Something has to stop a drone's battery sliding on its deck, and keep it off the screws. Datum: deck top, centre line, nose toward -y.

The battery is a flat-bottomed pack of up to 650 g, and two straps pull it down. On a hard landing it presses with 40 N. The deck is 45 mm wide here, with openings 26 mm wide along its middle. Screw heads at (±13, 77) are 5.7 mm across and stand 1.65 mm high; the pack reaches over them. Screws at (±13, 10) are flush. A camera mount ends at y = -73.5, and the battery plug starts at y = 82.8. The part stays on the deck for good, outdoors, in sun and dust. Yearly need: 2,000.

Grip and weather decide the material: EPDM rubber, pressed in a mould and glued to the deck.

It is 2 mm thick, so the pack rides 0.35 mm above the rear screw heads. On more than 1,500 mm² of ribs and rim backed by solid deck, 40 N is less than 0.03 MPa, so the rubber hardly sinks and the gap stays.

The pad is 42 mm wide, just inside the deck's edges, and bridges the openings. Toward the tail it narrows to 17 mm and runs between the two screw heads to y = 81, so the pack is supported right up to the plug. At the front it ends at y = -69, short of the camera mount.

The top has ribs at 45°, 1.3 mm wide with grooves of the same width, 0.6 mm deep. They grip both fore and aft and sideways, and dust falls into the grooves. A plain rim 1 mm wide closes the ribs off, so the edge doesn't peel. Shallow chevrons and two round spots interrupt them.

The part in CadQuery (millimetres):

```python
"""Battery pad."""

import cadquery as cq

PAD_T = 2  # keeps the battery off the rear screw heads
PAD_RELIEF, PAD_RIM, SOFT_CORNER = 0.6, 1, 1.5
PAD_EDGE = [(5, -60), (10, -69), (21, -58), (21, 56), (16, 68), (8.5, 72), (8.5, 81)]
PAD_RIB_PITCH, PAD_RIB_ANGLE, PAD_GROOVE_W = 2.6, 45, 1.3
PAD_CHEVRON, PAD_CHEVRON_Y, PAD_CHEVRON_PITCH, PAD_CHEVRONS = [(3, 0), (10.5, 5), (10.5, 13), (3, 8)], 11, 16, 3  # pairs of shallow fields
PAD_EYES, PAD_EYE_SIZE, PAD_SPOT, PAD_SPOT_D = (-44.5, -40.5), (4.5, 2.2), (9.5, -54), 4


def whole(half):
    """A symmetric outline from its right half."""
    return [*half, *[(-x, y) for x, y in reversed(half)]]


def inset(points, by):
    """The anticlockwise polygon with every side moved inward."""
    moved = []
    for k, point in enumerate(points):
        before, here, after = (cq.Vector(*p) for p in (points[k - 1], point, points[(k + 1) % len(points)]))
        first, second = (cq.Vector(0, 0, 1).cross(side.normalized()) for side in (here - before, after - here))
        corner = here + (first + second) * (by / (1 + first.dot(second)))
        moved.append((corner.x, corner.y))
    return moved


def outline(points, radius):
    """A polygon with rounded corners."""
    return cq.Sketch().polygon([*points, points[0]]).vertices().fillet(radius)


def pad_fields(grow=0):
    """The smooth fields among the ribs: chevrons and two spots."""
    chevron = outline(inset(PAD_CHEVRON, -grow), SOFT_CORNER + grow)
    return (
        cq.Workplane("XY", origin=(0, 0, PAD_T - PAD_RELIEF))
        .pushPoints([PAD_SPOT])
        .circle(PAD_SPOT_D / 2 + grow)
        .extrude(PAD_RELIEF)
        .pushPoints([(0, PAD_CHEVRON_Y + k * PAD_CHEVRON_PITCH) for k in range(PAD_CHEVRONS)])
        .placeSketch(chevron)
        .extrude(PAD_RELIEF)
        .mirror("YZ", union=True)
    )


def pad_eyes(grow=0):
    length, width = (size + 2 * grow for size in PAD_EYE_SIZE)
    lower, upper = (cq.Workplane("XY", origin=(0, y, 0)).slot2D(length, width).extrude(PAD_T) for y in PAD_EYES)
    return lower.union(upper)


edge = whole(PAD_EDGE)
grooves = (
    cq.Workplane("XY", origin=(0, 0, PAD_T - PAD_RELIEF))
    .transformed(rotate=(0, 0, PAD_RIB_ANGLE))
    .rarray(1, PAD_RIB_PITCH, 1, 60)
    .rect(200, PAD_GROOVE_W)
    .extrude(PAD_RELIEF)
    .intersect(cq.Workplane("XY").placeSketch(outline(inset(edge, PAD_RIM), SOFT_CORNER)).extrude(PAD_T))
    .cut(pad_fields(PAD_RIM))
    .cut(pad_eyes(PAD_RIM))
    .solids()
    .filter(lambda groove: groove.Volume() > 2 * PAD_GROOVE_W ** 2 * PAD_RELIEF)
)

result = (
    cq.Workplane("XY")
    .placeSketch(outline(edge, SOFT_CORNER))
    .extrude(PAD_T)
    .cut(grooves)
    .cut(pad_fields())
    .cut(pad_eyes())
)
```
